This panel closes the front of a small button-pressing robot and is the front half of its slider's guide. Datum: the seam plane and the centre of the face; (y, z) in mm.
- Case behind the seam: 32 mm square outside, 29 mm inside, edge radius 2.5.
- Slider behind the panel: 4.4 thick, y -4 to 2.4, running between z = -13.1 and 13.1. Its lug, 3.6 wide and 4 high, passes forward at z = 3.6, and moves 5.5 up and 3.5 down. The lug's root is rounded 0.3, underneath 0.8.
- Arm on the lug: 7 wide, rear face 1.35 before the seam, underside there at z = 0.2.
- Gear cover: plate from 4.6 to 6 behind the seam. Screws of 1.4 mm come through it at (±5.8, -11.5). Its top edge has notches at y = -3.8 and 5.8, floor at z = 13.25. A bridge on its front, y 2.5 to 7.5 and z -6.3 to 4.3, carries the output gear's front journal and reaches forward to the seam.
- The slider's lower end pushes forward with 15 N.
- Dry rooms; 100,000 a year.

The slider pushes hardest at the bottom, so that is where screws hold the panel. Two bosses, 3.2 mm across and 4.6 mm long, stand on the gear cover's plate and leave the 4.4 mm slider 0.1 mm of play a side.

The lightly loaded top has two snap hooks. Each is 1.15 mm thick and bends 0.5 mm over 6.05 mm: 1.5 x 1.15 x 0.5 / 6.05² = 2.4% strain, acceptable in ABS for a joint made once. The case then closes round them and keeps them shut.

The arm runs in a channel 7.6 mm wide and 0.9 mm deep, which leaves 1.1 mm of wall and a gap of 0.25 mm behind the arm. The lug's slot is 4.2 x 14.1 mm, room for the full travel and the rounds at the lug's root. Two lips 18 mm long centre the panel between the case's side walls.

It is injection moulded, parted at the seam, with a slide for the hooks' undercuts from each of two sides. A small flat on the lower edge takes the gate.

The model, in build123d:

```python
"""Front panel, built about the centre of the 32 mm cube: the seam is at x = -14 and the front faces -x."""

from build123d import *

CUBE = 32
HALF = CUBE / 2
EDGE_R = 2.5
SEAM_X = -14  # between front panel and shell
WALL = 1.5
INNER = HALF - WALL
DRAFT = 0.5  # on deep walls along a mould's pull
PLAY = 0.1  # a side, between moulded pieces
RIB = 1.2
STROKE = (-3, 5)
OVERRUN = 0.5  # from the controller's limits to the hard stops
ARM_W = 7
BRIDGE_BOTTOM = 0.2
CHANNEL_W = ARM_W + 0.6
CHANNEL_X = -15.1  # floor of the arm's channel in the panel
SLIDE_PLAY = 0.1
FLANGE_Y = (-4, 2.4)
LUG = (3.6, 4)
LUG_Z = 3.6
LUG_ROOT = (0.3, 0.8)  # radii at its root: all round, and underneath, where a press pulls
PANEL_SCREWS = [(-5.8, -11.5), (5.8, -11.5)]
PANEL_BOSS_D = 3.2
HOOK_PLAY = 0.05
HOOKS_Y = (-3.8, 5.8)
HOOK = (2.6, 1.15)  # wide, thick
BARB = (0.55, 1.4)  # high, long
LIP_L = 18
OUTPUT_AT = Vector(5, -1)
COVER_X = (-9.4, -8)
FRAME_HALF = 14.35
BRIDGE = (2 * (OUTPUT_AT.X - FLANGE_Y[1] - SLIDE_PLAY), 10.6)  # carries the output's front journal: wide, long
SMALL_SCREW = (1.4, 5, 2.6)  # thread, length, countersunk head
PILOT = 0.8
TOP = (Align.CENTER, Align.CENTER, Align.MAX)


def across(x):
    """The plane at x on which sketches are drawn in (y, z)."""
    return Plane.YZ.offset(x)


def span(y0, y1, z0, z1, radius=0.0):
    """A rectangle between two corners."""
    with BuildSketch() as outline:
        with Locations(((y0 + y1) / 2, (z0 + z1) / 2)):
            Rectangle(abs(y1 - y0), abs(z1 - z0))
        if radius:
            fillet(outline.vertices(), radius)
    return outline.sketch


def seat(d, depth, lead, draft=0.0):
    """A hole down from z = 0, of diameter d at its flat bottom, its mouth opened by lead a side."""
    with BuildPart() as hole:
        with BuildSketch(Plane.XY.offset(-depth)):
            Circle(d / 2)
        extrude(amount=depth, taper=-draft)
        Cone(d / 2, d / 2 + lead, 2 * lead, align=TOP)
    return hole.part


HOOK_Z = INNER - 0.05 - HOOK[1]  # inner face of a hook
CATCH_X = COVER_X[1] + HOOK_PLAY  # where its barb begins

with BuildPart() as panel:
    Box(CUBE, CUBE, CUBE)
    fillet(panel.edges(), EDGE_R)
    split(bisect_by=across(SEAM_X), keep=Keep.BOTTOM)
    with Locations((SEAM_X - 0.45, 0, 0.55 - HALF)):
        Box(0.9, 3.5, 1)  # flat for the gate, underneath
    # The arm's channel runs out over the top edge
    channel_bottom = BRIDGE_BOTTOM + STROKE[0] - OVERRUN - 0.3
    extrude(across(CHANNEL_X) * span(-CHANNEL_W / 2, CHANNEL_W / 2, channel_bottom, HALF), amount=-WALL, mode=Mode.SUBTRACT)
    # Slot for the slider's lug
    past, wide = LUG[1] / 2 + OVERRUN, LUG[0] / 2 + LUG_ROOT[0]
    slot = span(-wide, wide, LUG_Z + STROKE[0] - past - LUG_ROOT[1], LUG_Z + STROKE[1] + past + LUG_ROOT[0], 0.4)
    extrude(across(SEAM_X) * slot, amount=-2, mode=Mode.SUBTRACT)
    # Two lips centre the panel in the shell, and a third, under the gear cover's bridge, sets its height
    with BuildSketch(across(SEAM_X)):
        with GridLocations(2 * FRAME_HALF - RIB + PLAY, 0, 2, 1):
            Rectangle(RIB, LIP_L)
        with Locations(OUTPUT_AT - Vector(0, (BRIDGE[1] + RIB) / 2)):
            Rectangle(BRIDGE[0] - RIB, RIB)
    extrude(amount=1, taper=3)
    # Two bosses set the guide's width and take the screws
    with BuildSketch(across(SEAM_X)):
        with Locations(PANEL_SCREWS):
            Circle(PANEL_BOSS_D / 2)
    extrude(amount=COVER_X[0] - SEAM_X, taper=DRAFT)
    with Locations([across(COVER_X[0]) * Pos(*at) for at in PANEL_SCREWS]):
        add(seat(PILOT * SMALL_SCREW[0], COVER_X[0] - SEAM_X, 0.15), mode=Mode.SUBTRACT)
    # Two hooks snap behind the gear cover; the shell then keeps them from opening
    with BuildPart(mode=Mode.PRIVATE) as hook:
        with BuildSketch(across(SEAM_X)):
            add(span(-HOOK[0] / 2, HOOK[0] / 2, HOOK_Z - 2, HOOK_Z + HOOK[1]))
        extrude(amount=CATCH_X + BARB[1] - SEAM_X, taper=DRAFT)
        with BuildSketch(Plane.XZ):
            Polygon((SEAM_X, HOOK_Z), (CATCH_X, HOOK_Z), (CATCH_X, HOOK_Z - BARB[0]), (CATCH_X + 0.3, HOOK_Z - BARB[0]), (CATCH_X + BARB[1], HOOK_Z + 0.2), (CATCH_X + BARB[1], HALF), (SEAM_X, HALF), align=None)
        extrude(amount=HOOK[0], both=True, mode=Mode.INTERSECT)
    with Locations([(0, y, 0) for y in HOOKS_Y]):
        add(hook.part)

result = panel.part
```
